This housing is the moving half of a robot's wrist. Datum is the wrist centre, x forward, y left.

It swings ±122° about y round a fixed head, 118 mm across and 112 mm wide, whose neck is 98 mm thick at the head and 107 mm at 160 mm from the wrist centre. A reducer drives it from the left: 160 mm spigot, flange at y = 76, sixteen M6 on 213 mm. A second reducer sits in front: 156 mm spigot, flange at x = 168, sixteen M6 on 176 mm.

On the right, two meshing 96 mm gears at x = 0 and 92 lie between y = −79 and −93, with 24 mm hubs that reach in to y = −72. The second runs in a 46 mm cartridge whose flange bears at y = −64. Behind the first, a 90 mm shaft seal, 10 mm wide, runs on a 70 mm collar of the head, from y = −61 to −71. A flat cover closes this side at y = −98.

A mastering gauge screws into an M10 × 1 seat in this side at x = −76, and its probe reaches through the housing to the neck. For the tool's axis its bracket takes two more such seats, at z = ±14 on a pad at x = 142, y = 100. An M10 × 1 oil plug sits on the left at x = 138, z = −66.

The tool carries 120 kg, centred 415 mm ahead and up to 150 mm off the tool's axis. Peak swing torque is 2.4 kN m. Inside is oil. 300 a year.

The reducer lies to the left of the head and the gears to its right, so the housing is a fork: two cheeks joined by a bridge that also holds the front reducer. The gap is 118 mm wide, 3 mm clear of the head on each side.

The left cheek is 17 mm thick and tapped right through for the reducer's screws. At peak torque each carries 2,400/(0.1065 × 16) = 1.4 kN, which the joint's grip can pass. The right cheek is an oval with a pocket at least 3 mm clear of the gears' tips.

To reach 122° the neck has to sink into the bridge. Two hollows let it in, and a 5 mm wall behind them keeps the oil in. At 1° past the range the neck is still 3 mm clear of the bridge's edge, and it meets it at about 2°.

Every kilogram here loads all the joints behind it, so it is A356. Sand casting with cores makes the gap, hollows and pocket; three sides are then machined.

The model, in FreeCAD:

```python
"""Swing housing."""

import math
import FreeCAD as App
import Part
from FreeCAD import Vector

LEAD = 0.5  # lead-in chamfer of seats
WAYS = {"+X": (1, 0, 0), "-X": (-1, 0, 0), "+Y": (0, 1, 0), "-Y": (0, -1, 0), "+Z": (0, 0, 1), "-Z": (0, 0, -1)}
PITCH = {3: 0.5, 4: 0.7, 5: 0.8, 6: 1, 8: 1.25, 10: 1.5, 12: 1.75, 16: 2, 20: 2.5, 24: 3}


class Holes:
    """Holes from a face inward; with a pitch they are tapped to that depth."""

    def __init__(self, face, points, d, depth, pitch=0):
        self.face, self.points, self.d, self.depth, self.pitch = face, points, d, depth, pitch


class Seat:
    """A machined bore, from its face inward."""

    def __init__(self, face, d, depth):
        self.face, self.d, self.depth = face, d, depth


def plane(origin, x_dir, z_dir):
    return App.Placement(origin, App.Rotation(x_dir, z_dir.cross(x_dir), z_dir, "ZXY"))


def facing(way, x=0, y=0, z=0):
    """A face at that place which looks that way. Its first axis is x, or y if it looks along x."""
    return plane(Vector(x, y, z), Vector(*WAYS["+Y" if "X" in way else "+X"]), Vector(*WAYS[way]))


def offset(face, distance, turn=0):
    """The face moved out along its normal and turned about it."""
    return face * App.Placement(Vector(0, 0, distance), App.Rotation(Vector(0, 0, 1), turn))


def polar(r, angle):
    return r * math.cos(math.radians(angle)), r * math.sin(math.radians(angle))


def ring(count, r, start=0):
    return [polar(r, start + 360 * k / count) for k in range(count)]


def tapped(face, points, size, depth):
    return Holes(face, points, size, depth, PITCH[size])


def small_port(face, depth=10, points=None):
    return Holes(face, points or CENTRE, 10, depth, 1)  # M10 x 1, ISO 9974


CENTRE = [(0, 0)]
FLANGE_X = 215
RANGES = {"A5": (-122, 122)}
A5_CASE_R, A5_FLANGE_FROM = 80, 20
A6_CASE_R, A6_FLANGE_TO = 78, 29
A5_CASE_RING = ring(16, 106.5, 11.25)
A6_CASE_RING = ring(16, 88, 11.25)
HEAD_R = 59
HEAD_HALF = 56
CARTRIDGE_D, CROSS_X, CARTRIDGE_RING = 46, 92, ring(3, 28.5)
CHEEK_STEP = 8  # the second cartridge seats so much further out, in the solid of the cheek
CARTRIDGE_SEAT = Seat(facing("-Y", CROSS_X, -HEAD_HALF - CHEEK_STEP), CARTRIDGE_D, 38)
CARTRIDGE_HOLES = tapped(CARTRIDGE_SEAT.face, CARTRIDGE_RING, 5, 10)
CHEEK_IN, LEFT_CHEEK_Y, RIGHT_CHEEK_Y, CHEEK_R = 59, HEAD_HALF + A5_FLANGE_FROM, -98, 116
A6_X = FLANGE_X - 18
NOSE_X = A6_X - A6_FLANGE_TO
NOSE_ROWS = [(10, -94, 74, -112, 112, 4, 4), (70, -95, 86, -110, 110, 3.2, 3.2), (125, -96, 96, -100, 100, 2.3, 2.3), (NOSE_X, -97, 97, -97, 97, 2, 2)]
RIGHT_CHEEK = [(CROSS_X, 0, 64), (-8, 0, 86)]  # circles that the oval cheek and its cover wrap
GEAR_POCKET, POCKET_Y = [(CROSS_X, 0, 51), (0, 0, 56)], -74
NECK_SWEEP, BRIDGE_WALL = (99, 160, 113), 5  # the hollows that take the neck at the ends of its swing, and the wall behind them
A5_CASE_SEAT = Seat(facing("+Y", y=LEFT_CHEEK_Y), 2 * A5_CASE_R, 34)
A6_CASE_SEAT = Seat(facing("+X", NOSE_X), 2 * A6_CASE_R, 12)
CHEEK_SEAL_SEAT = Seat(facing("-Y", y=POCKET_Y), 90, -POCKET_Y - CHEEK_IN)
A5_CASE_HOLES = tapped(A5_CASE_SEAT.face, A5_CASE_RING, 6, LEFT_CHEEK_Y - CHEEK_IN)
A6_CASE_HOLES = tapped(A6_CASE_SEAT.face, A6_CASE_RING, 6, 17)
SWING_PORT = small_port(facing("+Y", 138, 65, -66))
SWING_SPOT, SWING_OIL_WAY = Holes(offset(SWING_PORT.face, 18), CENTRE, 16, 18), Holes(SWING_PORT.face, CENTRE, 8, 30)
WRIST_COVER_SCREWS = [(x, side * z) for x, z in ((-72, 40), (0, 76), (72, 61), (130, 43)) for side in (1, -1)]
WRIST_COVER_HOLES = tapped(facing("-Y", y=RIGHT_CHEEK_Y), WRIST_COVER_SCREWS, 5, 10)
A5_GAUGE_X = -76
GAUGE_SEATS = {
    "A5": small_port(facing("-Y", A5_GAUGE_X, RIGHT_CHEEK_Y)),
    "A6": small_port(facing("+Y", 142, 100), points=[(0, 14), (0, -14)]),
}
A5_PROBE_WAY = Holes(GAUGE_SEATS["A5"].face, CENTRE, 6, -RIGHT_CHEEK_Y - CHEEK_IN)


def outline(points):
    """A flat face through corners (u, v) or (u, v, radius)."""
    spots, runs = [Vector(p[0], p[1], 0) for p in points], []
    for k, (p, at) in enumerate(zip(points, spots)):
        if len(p) < 3 or not p[2]:
            runs.append([at])
            continue
        back, on = (spots[k - 1] - at).normalize(), (spots[(k + 1) % len(spots)] - at).normalize()
        half = back.getAngle(on) / 2
        reach = p[2] / math.tan(half)
        runs.append([at + back * reach, at + (back + on).normalize() * (p[2] / math.sin(half) - p[2]), at + on * reach])
    return joined(runs)


def hull(circles):
    """The face that wraps circles (u, v, radius), given anticlockwise."""
    normals = [math.degrees(math.atan2(b[1] - a[1], b[0] - a[0]) - math.acos((a[2] - b[2]) / math.dist(a[:2], b[:2]))) for a, b in zip(circles, circles[1:] + circles[:1])]
    runs = []
    for k, (u, v, r) in enumerate(circles):
        turn = (normals[k] - normals[k - 1]) % 360
        runs.append([Vector(u, v, 0) + Vector(*polar(r, normals[k - 1] + turn * share), 0) for share in (0, 0.5, 1)])
    return joined(runs)


def joined(runs):
    """A face from corners and three-point arcs, with straight lines between them."""
    edges = []
    for run, following in zip(runs, runs[1:] + runs[:1]):
        if len(run) == 3:
            edges.append(Part.Arc(*run).toShape())
        if (following[0] - run[-1]).Length > 1e-6:
            edges.append(Part.makeLine(run[-1], following[0]))
    return Part.Face(Part.Wire(edges))


def pad(face, shape, depth):
    """Extrudes a sketch from a face inward; a negative depth goes outward."""
    return shape.extrude(Vector(0, 0, -depth)).transformed(face.toMatrix())


def boss(face, d, depth, foot_d=None):
    """A round boss from a face inward, which widens to foot_d."""
    if foot_d:
        solid = Part.makeCone(foot_d / 2, d / 2, depth, Vector(0, 0, -depth))
    else:
        solid = Part.makeCylinder(d / 2, depth, Vector(0, 0, -depth))
    return solid.transformed(face.toMatrix())


def spun(face, profile):
    """Revolves corners (radius, height, corner radius) about a face's normal."""
    upright = App.Placement(Vector(0, 0, 0), App.Rotation(Vector(1, 0, 0), 90))
    flat = outline(profile).transformed(upright.toMatrix())
    return flat.revolve(Vector(0, 0, 0), Vector(0, 0, 1), 360).transformed(face.toMatrix())


def to_axis(profile):
    return [(0, profile[0][1]), *profile, (0, profile[-1][1])]


def bore(shape, *seats):
    for seat in seats:
        r = seat.d / 2
        shape = shape.cut(spun(seat.face, to_axis([(r + LEAD, 0), (r, -LEAD), (r, -seat.depth)])))
    return shape


def drill_depth(holes):
    return holes.depth + 2 * holes.pitch


def drill(shape, *patterns):
    for holes in patterns:
        r, core = holes.d / 2, (holes.d - holes.pitch) / 2
        steps = [(r, 0), (r, -holes.depth)]
        if holes.pitch:
            steps += [(core, -holes.depth), (core, -drill_depth(holes))]
        places = [holes.face * App.Placement(Vector(u, v, 0), App.Rotation()) for u, v in holes.points]
        shape = shape.cut([spun(place, to_axis(steps)) for place in places])
    return shape


def spline(points, ways):
    """A cubic curve through points at the parameters 0, 1, 2..., with the derivatives at its two ends."""
    last = len(points) - 1
    poles = [points[0], points[0] + ways[0] * (1 / 3), *points[1:-1], points[-1] - ways[1] * (1 / 3), points[-1]]
    for _ in range(60):  # each round at least halves the error
        for k in range(1, last):
            a, c = 1 / 4 if k == 1 else 1 / 6, 1 / 4 if k == last - 1 else 1 / 6
            poles[k + 1] = (points[k] - poles[k] * a - poles[k + 2] * c) * (1 / (1 - a - c))
    curve = Part.BSplineCurve()
    curve.buildFromPolesMultsKnots(poles, [4] + [1] * (last - 1) + [4], [float(k) for k in range(last + 1)], False, 3)
    return curve.toShape()


def section(x, y0, y1, z0, z1, above, below, mid, draft=1.5):
    """The outline across X at x: y0 to y1 wide at height mid, z0 to z1 high. A fullness of 2 is an ellipse, 6 nearly square."""
    y, half, edges = (y0 + y1) / 2, (y1 - y0) / 2, []
    for high, power in ((z1 - mid, above), (z0 - mid, below)):
        lean = min(math.tan(math.radians(draft)) * abs(high), 0.6 * half)
        turns = [k * math.pi / 400 for k in range(401)]
        rise = [abs(math.sin(t)) ** (2 / power) if 0 < k < 400 else 0 for k, t in enumerate(turns)]
        fine = [Vector(x, y + (half - lean * r) * math.copysign(abs(math.cos(t)) ** (2 / power), math.cos(t)), mid + high * r) for t, r in zip(turns, rise)]
        run = [0]
        for a, b in zip(fine, fine[1:]):
            run.append(run[-1] + (b - a).Length)
        points = [fine[0]]
        for k in range(1, 12):
            s = run[-1] * k / 12
            i = max(j for j, length in enumerate(run) if length <= s)
            points.append(fine[i] + (fine[i + 1] - fine[i]) * ((s - run[i]) / (run[i + 1] - run[i])))
        points.append(fine[-1])
        ways = [Vector(0, -lean, way * high).normalize() * (run[-1] / 12) for way in (1, -1)]
        edges.append(spline(points, ways))
    return Part.Wire(edges)


def even(rows, count):
    """Rows at even steps, on curves that pass through the given ones and never overshoot them."""
    steps = [math.hypot(b[0] - a[0], max(abs(v - u) for u, v in zip(a[1:], b[1:]))) for a, b in zip(rows, rows[1:])]
    rates = [[(v - u) / h for u, v in zip(a, b)] for a, b, h in zip(rows, rows[1:], steps)]
    slopes = [rates[0], *([2 * p * q / (p + q) if p * q > 0 else 0 for p, q in zip(a, b)] for a, b in zip(rates, rates[1:])), rates[-1]]
    out = []
    for i in range(count):
        s, k = i * sum(steps) / (count - 1), 0
        while k < len(steps) - 1 and s > steps[k]:
            s, k = s - steps[k], k + 1
        t, h = s / steps[k], steps[k]
        out.append([(1 + 2 * t) * (1 - t) ** 2 * a + t * (1 - t) ** 2 * h * p + t * t * (3 - 2 * t) * b + t * t * (t - 1) * h * q for a, b, p, q in zip(rows[k], rows[k + 1], slopes[k], slopes[k + 1])])
    return out


def body(rows, mid=0, count=20):
    """A smooth solid along X through rows, with draft to both sides of the height mid."""
    return Part.makeLoft([section(*row, mid) for row in even(rows, count)], True, False, False, 8)


def cast(mould):
    """Starts a piece from its outer body, less its cores."""
    outer, cores = mould
    for core in cores:
        outer = outer.cut(core)
    return outer


OVERTRAVEL = 1  # degrees past the range at which the neck lies in the middle of its hollow
CHEEK_FACE_SEAT = Seat(offset(A5_CASE_SEAT.face, 30, 180), 2 * CHEEK_R + 2, 30)
CARTRIDGE_SPOT = Seat(facing("-Y", CROSS_X, POCKET_Y), 78, -POCKET_Y - HEAD_HALF - CHEEK_STEP)


def swing_housing_mould():
    swing, (near_d, reach, far_d) = 180 - RANGES["A5"][1] - OVERTRAVEL, NECK_SWEEP
    ends = [plane(Vector(0, 0, 0), Vector(z * side, 0, -x * side), Vector(-x, 0, -z)) for side in (1, -1) for x, z in [polar(1, -side * swing)]]

    nose = body([*NOSE_ROWS, (NOSE_X + 10, *NOSE_ROWS[-1][1:])], count=10)
    nose = nose.cut(Part.makeBox(50, 400, 400, Vector(NOSE_X, -200, -200)))
    outer = nose.fuse([
        boss(A5_CASE_SEAT.face, 2 * CHEEK_R, 30),
        pad(WRIST_COVER_HOLES.face, hull(RIGHT_CHEEK), 60),
        pad(GAUGE_SEATS["A6"].face, hull([(0, 22, 13), (0, -22, 13)]), 16),
    ]).removeSplitter()

    # the neck swings between the cheeks, and ends its travel on their bridge
    gap = pad(facing("-Y", y=-CHEEK_IN), outline([(0, 0), polar(220, swing), (-160, 190), (-160, -190), polar(220, -swing)]), 2 * CHEEK_IN)
    gap = gap.fuse([
        boss(offset(facing("+Y", y=CHEEK_IN), 0, 180), 2 * HEAD_R + 5, 2 * CHEEK_IN),
        *[boss(end, near_d, reach, far_d) for end in ends],
        boss(offset(A5_CASE_SEAT.face, 50, 180), A5_CASE_SEAT.d - 8, A5_CASE_SEAT.depth + 51),
    ]).removeSplitter()

    case = A6_CASE_R
    # the seam of the revolved room lies at +Z, where a hollow of the neck takes it out of the rounded corner
    room = spun(offset(A6_CASE_SEAT.face, 0, 90), to_axis([(case - 1, 50), (case - 1, -12), (case + 1.5, -12), (case + 1.5, -39), (36, -39), (36, CROSS_X - NOSE_X - 24.5, 6)]))
    room = room.cut([boss(end, near_d + 2 * BRIDGE_WALL, reach, far_d + 2 * BRIDGE_WALL) for end in ends])
    room = room.fuse([
        pad(facing("-Y", y=POCKET_Y), hull(GEAR_POCKET), -70),
        boss(offset(CHEEK_SEAL_SEAT.face, 1), CHEEK_SEAL_SEAT.d - 8, CHEEK_SEAL_SEAT.depth + 1),
    ]).removeSplitter()
    return outer, [gap, room]


housing = cast(swing_housing_mould())
housing = bore(housing, CHEEK_FACE_SEAT, A5_CASE_SEAT, A6_CASE_SEAT, CHEEK_SEAL_SEAT, CARTRIDGE_SPOT, CARTRIDGE_SEAT)
housing = drill(housing, A5_CASE_HOLES, A6_CASE_HOLES, WRIST_COVER_HOLES, CARTRIDGE_HOLES, A5_PROBE_WAY, GAUGE_SEATS["A5"], GAUGE_SEATS["A6"], SWING_SPOT, SWING_OIL_WAY, SWING_PORT)

result = housing.removeSplitter()
Part.show(result)
```
